Please design the flap that holds a lunch box's lid shut on its tub. All sizes are from the axis of the lid's two pivot bars, in mm.

The bars are 4 in diameter, in bays 36 long centred 30.5 either side of the middle. Between the bays is a block 25 wide, which hangs 4.4 below the axis. The lid's edge runs 4.5 inside the axis. The tub's catch is a ledge about 91 long that slopes up toward the tub at 45 degrees. Its round edge, of 1 radius, is centred 0.75 outward and 11 down.

It should draw the lid down onto a soft seal, stay shut by itself and swing out 90 degrees. A finger at its lower edge should need at most 20 N. A 20 N thumb on the shut flap must not lever it off the bars. There is room for 8 outward. It sees -20 to 80 °C. Yearly need: 200,000.

One PP moulding does the work of hinge and hook. An impact grade suits its snaps.

The flap is 2.2 mm thick, about 96 mm wide, and reaches 29 mm below the axis, so a finger has over twice the leverage of the catch. A notch clears the lid's middle block.

Inside runs a hook 88 mm long and 1.5 mm thick. The ramp at its tip pulls the lid down as the flap closes. A 0.25 mm bead then snaps past the ledge's edge. Since that edge is outside the pivot axis, the seal's push turns the flap inward.

A 20 N thumb levers the knuckles outward with 20 x 18 / 11 = 33 N. Their mouths are therefore only 3.4 mm wide over 4 mm at each end, and 4 mm between. The bores are 4.2 mm.

The injection tool opens along the hook, which leans 12 degrees, and side pins form the bores. The bead is a 0.25 mm undercut to that opening, so the steel under the hook must draw first: the flap can then bend and let the bead slip off. The finger force, and the knuckles' grip when greasy, remain to be tested.

CAD program (FreeCAD, mm):

```python
"""Latch flap. About its bar, with y up and z toward the tub. Its two knuckles are open toward the lid."""

import FreeCAD as App
import Part
from FreeCAD import Vector
from math import cos, degrees, radians, sin, sqrt, tan

LENGTH = 210
WIDTH = 153
DRAFT, SHUT_OFF, EDGE_R = 1.5, 3, 0.8
BAY_X = 30.5
KNUCKLE_R = 4
KNUCKLE_L = 35
BAR_D = 4
BORE_D = 4.2
FLAP_T, FLAP_DROP, FLAP_CORNER, NOTCH_DROP = 2.2, 29, 8, 6
FLAP_OUT = KNUCKLE_R - FLAP_T
CLIP_MOUTH, CLIP_L = 3.4, 4  # its knuckles grip hard, since a thumb on its edge levers them outward
LEDGE_T = 2
CATCH_DROP = 12
EDGE_OUT, EDGE_UP = FLAP_OUT - LEDGE_T / 2 - 0.05, LEDGE_T / 2 - CATCH_DROP
HOOK_L, HOOK_T, HOOK_IN, HOOK_LEAN, HOOK_BEAD, BEAD_IN = 88, 1.5, 3, 12, 0.25, 0.6  # the hook leans up, and the mould opens along it
BAYS = [(-BAY_X, 0), (BAY_X, 0)]


def lean(height, angle=DRAFT):
    return height * tan(radians(angle))


def outline(*corners, z=0):
    """The edges of a closed outline through corners (x, y) or (x, y, radius)."""
    points = [Vector(c[0], c[1], z) for c in corners]
    count = len(points)
    bends = []
    for i, corner in enumerate(corners):
        point = points[i]
        radius = corner[2] if len(corner) > 2 else 0
        back = (points[i - 1] - point).normalize()
        ahead = (points[(i + 1) % count] - point).normalize()
        half = back.getAngle(ahead) / 2
        inward = (back + ahead).normalize()
        trim = radius / tan(half)
        bends.append((point + back * trim, point + inward * (radius / sin(half) - radius), point + ahead * trim))
    edges = []
    for i, (start, middle, end) in enumerate(bends):
        if len(corners[i]) > 2:
            edges.append(Part.Arc(start, middle, end).toShape())
        edges.append(Part.LineSegment(end, bends[(i + 1) % count][0]).toShape())
    return edges


def trapezoid(width, start, end, angle=DRAFT):
    """An outline that has this width at y = start and narrows by the angle toward y = end."""
    a, b = width / 2, width / 2 - lean(abs(end - start), angle)
    return outline((a, start), (b, end), (-b, end), (-a, start))


def along_bar(section, length, x=0, angle=0):
    """A section, drawn outward and up, extruded along the bar with its middle at x, and turned by the angle."""
    solid = Part.Face(Part.Wire(section)).extrude(Vector(0, 0, length))
    turn = App.Rotation(Vector(0, 1, 0), 90) * App.Rotation(Vector(0, 0, 1), angle)
    solid.Placement = App.Placement(Vector(x - length / 2, 0, 0), turn)
    return solid


def drafted(section, ends):
    """A section drawn along x, and cut to length by the drafted ends of an outline in x and z."""
    block = Part.Face(Part.Wire(ends)).extrude(Vector(0, 0, 2 * WIDTH))
    block.Placement = App.Placement(Vector(0, WIDTH, 0), App.Rotation(Vector(1, 0, 0), 90))
    return along_bar(section, LENGTH).common(block)


def flap_face():
    """The flap's outline, with its notch for the centre bracket, drafted from the outer face inward, along the hook."""
    back, top = lean(FLAP_DROP, HOOK_LEAN), 2 * KNUCKLE_R
    half, low, cut = KNUCKLE_L / 2 + lean(back, SHUT_OFF), -FLAP_DROP * cos(radians(HOOK_LEAN)), -NOTCH_DROP
    side, notch = BAY_X + half, BAY_X - half

    def level(z):
        d = lean(z + back, SHUT_OFF)
        s, n, t, b, c = side - d, notch + d, top - d, low + d, cut - d
        return outline((-s, t), (-s, b, FLAP_CORNER - d), (s, b, FLAP_CORNER - d), (s, t),
                       (n, t), (n, c, 1.2 + d), (-n, c, 1.2 + d), (-n, t), z=z)

    outer, inner = level(-back), level(top + 1)
    faces = [Part.Face(Part.Wire(outer)), Part.Face(Part.Wire(inner))]
    for edge, other in zip(outer, inner):
        p1, p2 = [v.Point for v in edge.Vertexes]
        p4, p3 = [v.Point for v in other.Vertexes]
        if isinstance(edge.Curve, Part.Circle):
            circle = edge.Curve
            angle = degrees(edge.Length / circle.Radius)
            faces.append(Part.LineSegment(p1, p4).toShape().revolve(circle.Center, circle.Axis, angle))
        else:
            faces.append(Part.Face(Part.makePolygon([p1, p2, p3, p4, p1])))
    solid = Part.makeSolid(Part.Shell(faces))
    solid.Placement = App.Placement(Vector(0, 0, -KNUCKLE_R), App.Rotation(Vector(1, 0, 0), -HOOK_LEAN))
    return solid


def flap_hook():
    """Its ramp draws the lid down. Past the bead it slopes away, so that the ledge's edge pulls the flap home."""
    def top(out):
        return EDGE_UP - LEDGE_T / 2 / cos(radians(HOOK_LEAN - 1)) + lean(EDGE_OUT - out, HOOK_LEAN - 1)

    root, foot = top(FLAP_OUT), 0.5 - BEAD_IN
    under = root - HOOK_T
    section = outline((FLAP_OUT + 1, root + 0.6), (FLAP_OUT, root + 0.6), (FLAP_OUT, root, 0.4), (foot, top(foot)),
                      (-BEAD_IN, top(-BEAD_IN) + HOOK_BEAD + 0.05, 0.4), (-HOOK_IN, -CATCH_DROP, 0.3),
                      (-HOOK_IN, under + lean(HOOK_IN + FLAP_OUT, HOOK_LEAN + 1), 0.3), (FLAP_OUT, under, 0.4),
                      (FLAP_OUT, under - 0.6), (FLAP_OUT + 1, under - 0.6))
    return drafted(section, trapezoid(HOOK_L, -FLAP_OUT - 1, HOOK_IN + 1))


def mouth(width):
    jaw, throat = width / 2, sqrt(BORE_D ** 2 - width ** 2) / 2 + 0.15
    return outline((0, jaw), (-throat, jaw), (-4, jaw + 1), (-4, -jaw - 1), (-throat, -jaw), (0, -jaw))


def crown(angle):
    return Vector(KNUCKLE_R * cos(radians(angle)), KNUCKLE_R * sin(radians(angle)), 0)


bore, chin = BORE_D / 2, HOOK_LEAN + DRAFT
arc = Part.Arc(crown(0), crown((270 - chin) / 2), crown(270 - chin)).toShape()
lines = Part.makePolygon([
    crown(270 - chin),
    Vector(FLAP_OUT, -KNUCKLE_R / cos(radians(chin)) - lean(FLAP_OUT, chin), 0),
    Vector(FLAP_OUT, -FLAP_DROP - 1, 0),
    Vector(KNUCKLE_R, -FLAP_DROP - 1, 0),
    crown(0),
])
flap = along_bar([arc] + lines.Edges, LENGTH)
inner_corner = Vector(0, -KNUCKLE_R, -FLAP_OUT)
edge = min(flap.Edges, key=lambda e: e.CenterOfMass.distanceToPoint(inner_corner))
flap = flap.makeFillet(0.5, [edge])
flap = flap.common(flap_face())

outer_face = min(flap.Faces, key=lambda f: f.CenterOfMass.z)
flap = flap.makeFillet(EDGE_R, [e for e in outer_face.Edges if e.CenterOfMass.y < -0.01])

# Bore, and its mouth, with a snap and a lead-in at each end of a knuckle
flap = flap.cut(Part.makeCylinder(bore, LENGTH, Vector(-LENGTH / 2, 0, 0), Vector(1, 0, 0)))
flap = flap.cut(along_bar(mouth(CLIP_MOUTH), LENGTH, angle=-HOOK_LEAN))
for x, _ in BAYS:
    flap = flap.cut(along_bar(mouth(BAR_D), KNUCKLE_L - 2 * CLIP_L, x, -HOOK_LEAN))

result = flap.fuse(flap_hook()).removeSplitter()
Part.show(result)
```
